This is the fixed core of a drone's outrunner motor: it holds the stator and both bearings and stands on the motor housing's flat roof, 48 mm wide, which is the datum. The roof has a 22 mm bore in the middle, four holes for M4 screws on a 24 mm square, and a 10 mm hole for the leads on its centre line, 26 mm from the axis. The bearings, 8 x 19 x 6 mm, sit at 0 to 6 and 23 to 29 mm up; a 17.00 mm spacer parts their inner rings, which a screw clamps from below. The stator has a 24 mm bore and fills 13 to 28 mm, and the 70 mm rotor's rim turns from 8 mm upward. Torque peaks at 2.5 N m, thrust at 100 N. Cooling air must pass. Yearly need: 1,800, for dusty, wet work.

Bearing seats and stator post must share one axis, so the piece is turned from 6061-T6 bar, which also leads heat out of the stator.

A flange 69 mm across and 6 mm thick stays 2 mm under the rotor's rim and gives the M4 threads 6 mm of depth. A 21.9 mm spigot centres it in the roof. The post is 23.96 mm across, and the stator is bonded to it. At 2.5 N m the bond sees about 0.2 MPa over 15 mm of height.

The seats are bored to 18.99 mm for a light press. Their shoulders stand 16.96 mm apart, 0.04 mm less than the spacer. The clamping screw therefore tightens the inner rings on the spacer and doesn't load the balls against the shoulders.

Eight 10 mm holes lie on a 26 mm radius. One passes the leads, and the two that reach past the roof's sides let air in to the windings. The roof covers the other five, which only save weight.

The model, in CadQuery:

```python
"""Motor base."""

from math import cos, radians, sin
import cadquery as cq

PHASE_X = 26
PHASE_HOLE = 10
MOTOR_D = 70
PILOT_D = 22
POST_D = 24
BASE_T = 6
MOTOR_HOLES = [(x, y) for x in (-12, 12) for y in (-12, 12)]
BEARING_D = 19
BEARING_W = 6
BEARING_ZS = (0, 23)
BEARING_SEAT = BEARING_D - 0.01
END_FLOAT = 0.04
STATOR_Z = 13
POST_H = BEARING_ZS[1] + BEARING_W
MOTOR_BASE = [(BEARING_D / 2 + 0.3, -2), (PILOT_D / 2 - 0.35, -2), (PILOT_D / 2 - 0.05, -1.7), (PILOT_D / 2 - 0.05, 0), (MOTOR_D / 2 - 1, 0), (MOTOR_D / 2 - 0.5, 0.5),
              (MOTOR_D / 2 - 0.5, BASE_T - 0.5), (MOTOR_D / 2 - 1, BASE_T), (13.5, BASE_T), (13.5, STATOR_Z), (POST_D / 2 - 0.02, STATOR_Z), (POST_D / 2 - 0.02, POST_H - 0.5),
              (POST_D / 2 - 0.5, POST_H), (BEARING_D / 2 + 0.3, POST_H), (BEARING_SEAT / 2, POST_H - 0.3), (BEARING_SEAT / 2, BEARING_ZS[1] - END_FLOAT),
              (8, BEARING_ZS[1] - END_FLOAT), (8, BEARING_W), (BEARING_SEAT / 2, BEARING_W), (BEARING_SEAT / 2, -1.7)]


def polar(r, angle):
    return r * cos(radians(angle)), r * sin(radians(angle))


BASE_VENTS = [polar(PHASE_X, 45 * k) for k in range(8)]  # the first passes the phase leads

result = (
    cq.Workplane("XZ")
    .polyline(MOTOR_BASE)
    .close()
    .revolve(360, (0, 0, 0), (0, 1, 0))
    .copyWorkplane(cq.Workplane("XY"))
    .pushPoints(MOTOR_HOLES)
    .circle(4 / 2)
    .cutBlind(BASE_T)
    .pushPoints(BASE_VENTS)
    .circle(PHASE_HOLE / 2)
    .cutBlind(BASE_T)
)
```
